Design the part that retains the tilt shaft of an outdoor camera head. The shaft ends 15 mm beyond the face of a 25 mm bore ball bearing, in an M24 x 1 thread that starts 1.5 mm from that face, behind a relief, and the part must clamp that bearing's inner ring without touching its outer ring, whose inner edge is at 42 mm. The bearing's face lies 1 mm inside its housing. A motor cover stands beside the shaft, its edge 18 mm from the axis; the opposite side and both flanks are open. Crane movements load the shaft with 90 N lengthwise, and tilting reverses constantly. Sixty a year are required.

With the cover's edge 18 mm from the axis, a hexagon large enough for an M24 thread would leave no room for a spanner. I use a round nut, 30 mm across, turned from stainless steel. It clears the cover by 3 mm and touches only the bearing's inner ring.

Four slots in the end face, 4 mm wide and 2.5 mm deep, let a peg socket tighten it from the shaft's end. Its 12 mm height gives a long thread below the slots and leaves 3 mm of shaft showing.

Reversing motion could unscrew it, so a radial M3 thread takes a set screw that bears on the shaft. The flank is open, so a key can reach it there. The hole is 4.5 mm above the seat, which puts it 3.5 mm outside the housing's face. The 3 mm wall holds a 3 mm long screw without letting it stand out.

The model, in CadQuery:

```python
"""Shaft nut."""

import cadquery as cq

NUT_H = 12
NUT_SLOT_W = 4
NUT_SLOT = 2.5
NUT_THREAD, NUT_D, NUT_SCREW_Z = 24, 30, 4.5

NUT_SLOTS = (45, 135)

nut = (
    cq.Workplane("XY")
    .circle(NUT_D / 2)
    .extrude(NUT_H)
    .faces("<Z")
    .chamfer(0.3)
    .faces(">Z")
    .chamfer(0.5)
    .faces(">Z")
    .workplane()
    .hole(NUT_THREAD)
)

slot = cq.Workplane("XY", origin=(0, 0, NUT_H - NUT_SLOT)).rect(NUT_D, NUT_SLOT_W).extrude(NUT_SLOT)
for angle in NUT_SLOTS:
    nut = nut.cut(slot.rotate((0, 0, 0), (0, 0, 1), angle))

screw_hole = cq.Workplane("XZ", origin=(0, NUT_D / 2, NUT_SCREW_Z)).circle(3 / 2).extrude(NUT_D / 2)

result = nut.cut(screw_hole)
```
